Make a plain round journal on which a plated plastic fishing spool can slip when a fish runs. It goes on a steel shaft 3.95 mm thick with two flats 3.0 mm apart, in front of a loose click wheel and shim that it must keep on when the spool is taken off. Measured from the shim, the spool's hub is 6.2 mm long and bored 6.6 mm, opening to 6.7 mm at the shim. The drag clamps the hub lengthwise with up to 190 N, and this clamping must not reach the sleeve; the line pulls sideways with up to 40 N, as much as 14 mm in front of the sleeve's middle. Water can get in, no oiling can be relied on, and the yearly need is 100,000.

Acetal slides on plated plastic without oil and takes no harm from water. The sleeve is moulded over a core pin that carries the shaft's shape.

Its hole is 3.93 mm round and 2.92 mm across the flats, slightly less than the shaft, so it presses on and stays. That holds the click wheel and shim without a clip.

Outside it measures 6.45 mm, which leaves 0.15 mm of play in the hub. It is 5.9 mm long, 0.3 mm less than the hub, so the drag squeezes the hub alone.

Spread evenly, 40 N gives 40 / (6.45 × 5.9) = 1.1 MPa. With the pull 14 mm forward the front edge carries more. The clamped hub faces share that tilting load, and wear at the edge is worth checking in test.

The part in CadQuery (millimetres):

```python
"""Spool sleeve. The spool's round journal; pressed on the shaft's flats, it keeps click wheel and shim on."""

import cadquery as cq

SHAFT_D = 3.95
SHAFT_FLATS = 3
SHAFT_SHOULDER = -46.5
WELL_FLOOR = -54.3
CLICK_T = 0.8
SHIM_T = 0.8
SPOOL_HUB = SHAFT_SHOULDER - CLICK_T - SHIM_T
JOURNAL_D = 6.45


def keyed(d, flats, length):
    """A round with two flats."""
    return (
        cq.Workplane("XY")
        .circle(d / 2)
        .extrude(length)
        .intersect(cq.Workplane("XY").rect(flats, 2 * d).extrude(length))
    )


thickness = SPOOL_HUB - WELL_FLOOR - 0.3

result = (
    cq.Workplane("XY")
    .circle(JOURNAL_D / 2)
    .extrude(thickness)
    .cut(keyed(SHAFT_D - 0.02, SHAFT_FLATS - 0.08, thickness))
)
```
